The front ball bearing of a servomotor, 45 x 100 x 25, fixes the shaft lengthwise. It sits in an aluminium shield against a shoulder and must be held there from the rear. That is this part's job.

Take the bearing's rear face as zero. The outer ring stands 0.2 proud of the shield's boss. Round the boss runs a rim with a bore of 126.4, 2 high. Four M5 threads lie on a 112 circle, at 45°. The bearing's own dust shield begins inside 86 diameter, and the shaft's collar, 56 across, turns in the middle. The winding starts 11.7 behind zero, and screw heads need 2.75 of that.

When a hub is fitted, 500 N push the bearing rearward. The place is dry and warm. Make 1,500 a year.

It is a flat ring in a dry place, so I laser cut it from 5 mm S355, tumble off the burr and zinc plate it. No tool is needed, and steel is stiff enough to press on the bearing without a deeper section.

The bore is 88. It covers 6 mm of the outer ring all round and stays off the dust shield. The outside is 126, so the rim centres the ring with 0.4 of play and the screws needn't do it. Four 5.5 holes lie on the 112 circle, 9 mm outside the middle of the contact. At 500 N each screw takes 125 N plus what that lever adds, little for an M5.

The ring seats on the bearing first and leaves 0.2 to the boss, so tightening always clamps the bearing. With the screw heads it reaches 7.75 back, clear of the winding at 11.7.

The part in build123d (millimetres):

```python
"""Bearing retainer."""

import math
from build123d import *

CLEAR = {3: 3.4, 4: 4.5, 5: 5.5, 6: 6.6, 8: 9.0}
RETAINER_D = 126
RETAINER_BORE = 88
RETAINER_T = 5
RETAINER_PCD = 112


def polar(r, degrees):
    return r * math.cos(math.radians(degrees)), r * math.sin(math.radians(degrees))


RETAINER_HOLES = [polar(RETAINER_PCD / 2, 45 + 90 * k) for k in range(4)]

with BuildPart() as p:
    with BuildSketch():
        Circle(RETAINER_D / 2)
        Circle(RETAINER_BORE / 2, mode=Mode.SUBTRACT)
    extrude(amount=RETAINER_T)
    with Locations(*RETAINER_HOLES):
        Hole(CLEAR[5] / 2)

result = p.part
```
